Unbalance at the front end of a motor rotor is to be corrected by adding M4 set screws to a ring, which 400 router spindles a year need once each. The ring sits on the front end of a steel sleeve, 52.05 mm in diameter, and goes on after the rotor cage, which is fitted from the same end and whose 74 mm end ring begins 11 mm behind the sleeve's end. It turns at up to 18,000 rpm without any key, and the finished rotor must slide through a 75 mm bore.

The cage has to pass over the front of the sleeve first, so this correction plane cannot be a flange on the sleeve. It becomes a separate ring, turned and parted from 42CrMo4 tube and shrunk on.

The 52 mm bore is ground and grips by 0.05 mm. Even on a rigid sleeve the hoop stress would stay below 210,000 × 0.05 / 52 = 202 MPa. At 18,000 rpm the rim runs at 68 m/s. That adds at most 7,800 × 68² = 36 MPa and opens the bore by less than 0.01 mm, so the ring stays tight.

The outside is 72 mm, 1.5 mm clear of the 75 mm bore all round. With 10 mm of thickness the ring ends 1 mm short of the cage.

Six M4 threads go right through on a 62 mm circle, the middle of the wall, with 3 mm of steel inside and outside each. Screws in one or more of them set the size and direction of the correction.

The model, in FreeCAD:

```python
"""Balance ring."""

import FreeCAD as App
import Part
from FreeCAD import Vector
from math import cos, radians, sin


def polar(r, *angles):
    return [Vector(r * cos(radians(a)), r * sin(radians(a)), 0) for a in angles]


M4_D = 4
ROTOR_BORE = 52
TRIM_D = 72
TRIM_RING = 10
TRIM_HOLES = polar(31, *range(30, 360, 60))

ring = Part.makeCylinder(TRIM_D / 2, TRIM_RING)
bores = [Part.makeCylinder(ROTOR_BORE / 2, TRIM_RING)]
bores += [Part.makeCylinder(M4_D / 2, TRIM_RING, p) for p in TRIM_HOLES]

result = ring.cut(bores)
Part.show(result)
```
